The pilot connects and cuts battery power at one socket on the drone's right rear leg. This part fixes the socket there.

Use the leg's axis as datum. The leg is a carbon tube, 18 mm in diameter, not to be drilled. The socket's body measures 22 × 46 mm and is 34 mm long. It stands parallel to the leg with its mouth down and its long side pointing rearward, away from the leg. Keep it at least 8 mm from the tube's surface for fingers. Leads leave at the top and the plug enters below, so both ends stay open.

Allow 100 N by hand along the leg, both ways. Stay within 90 mm behind the leg's axis and 40 mm to either side. The socket must be replaceable. Outdoors, −20 to 50 °C. 1,500 a year.

Neither tube nor socket offers a screw hole, so the part is two slit clamps in one: a collar for the leg and a rectangular pocket for the socket. Each closes with an M3 screw through its own ears, so the socket can be changed while the collar stays put.

All walls run parallel to the leg. A two-plate mould therefore forms the part in PA6-GF30 without slides, with draft both ways from the middle. The screw holes are drilled afterwards.

The pocket's centre is 42 mm from the leg's axis, which leaves 10 mm between socket and tube. A web 3.6 mm thick and 22 mm high joins pocket and collar. A push of 100 N at a lever of 30 mm bends it with 3 N m, or about 10 MPa. At 0.25 N m above the lock nut's own drag the collar's screw pulls with about 420 N; with a friction of 0.15 on two faces it holds 125 N. The part is 22 mm high, so the 34 mm socket stands out at both ends.

The part in CadQuery (millimetres):

```python
"""Plug holder."""

import math
import cadquery as cq

DRAFT = 1
CLEAR_M3 = 3.4
LEG_D = 18
CLAMP_R = 12
CLAMP_SLIT = 1.6
CLAMP_EAR = 5
CLAMP_BOLT = 15.2
HOLDER_L = 22
HOLDER_WALL = 2.6
PLUG_Y = 42
PLUG_W = 46
PLUG_T = 22


def tan(degrees):
    return math.tan(math.radians(degrees))


def drafted(width, y0, y1, half, draft=DRAFT):
    """An oblong at Z = 0, extruded with draft both ways."""
    length = y1 - y0
    by = 2 * half * tan(draft)
    return (
        cq.Workplane("XY", origin=(0, (y0 + y1) / 2, 0))
        .rect(width, length)
        .workplane(offset=half)
        .rect(width - by, length - by)
        .loft(ruled=True)
        .mirror("XY", union=True)
    )


def boss(radius, half, draft=DRAFT):
    """The same for a circle about Z."""
    end = radius - half * tan(draft)
    return (
        cq.Workplane("XZ")
        .polyline([(0, -half), (end, -half), (radius, 0), (end, half), (0, half)])
        .close()
        .revolve(360, (0, 0), (0, 1))
    )


EAR_END = CLAMP_BOLT + 3.8
POCKET_END = PLUG_Y + PLUG_W / 2 + HOLDER_WALL
HOLDER_BOLTS = (CLAMP_BOLT, -POCKET_END - 4.6)


def make_plug_holder():
    """Two slit clamps: one on the right rear leg, one round the main socket."""
    half = HOLDER_L / 2
    y0, y1 = -PLUG_Y - PLUG_W / 2, -PLUG_Y + PLUG_W / 2
    bolts = (
        cq.Workplane("YZ")
        .pushPoints([(y, 0) for y in HOLDER_BOLTS])
        .circle(CLEAR_M3 / 2)
        .extrude(20, both=True)
    )
    return (
        boss(CLAMP_R + 0.2, half)
        .union(drafted(PLUG_T + 2 * HOLDER_WALL, y0 - HOLDER_WALL, y1 + HOLDER_WALL, half))
        .union(drafted(3.6, y1, -8, half))
        .union(drafted(2 * CLAMP_EAR, 8, EAR_END + 0.6, half))
        .union(drafted(2 * CLAMP_EAR, HOLDER_BOLTS[1] - 4.4, 1 - POCKET_END, half))
        .cut(boss(LEG_D / 2, half, draft=-0.6))
        .cut(drafted(PLUG_T, y0, y1, half, draft=-0.6))
        .cut(drafted(CLAMP_SLIT, 0, EAR_END + 3, half, draft=-DRAFT))
        .cut(drafted(CLAMP_SLIT, HOLDER_BOLTS[1] - 7, -PLUG_Y, half, draft=-DRAFT))
        .cut(bolts)
    )


result = make_plug_holder()
```
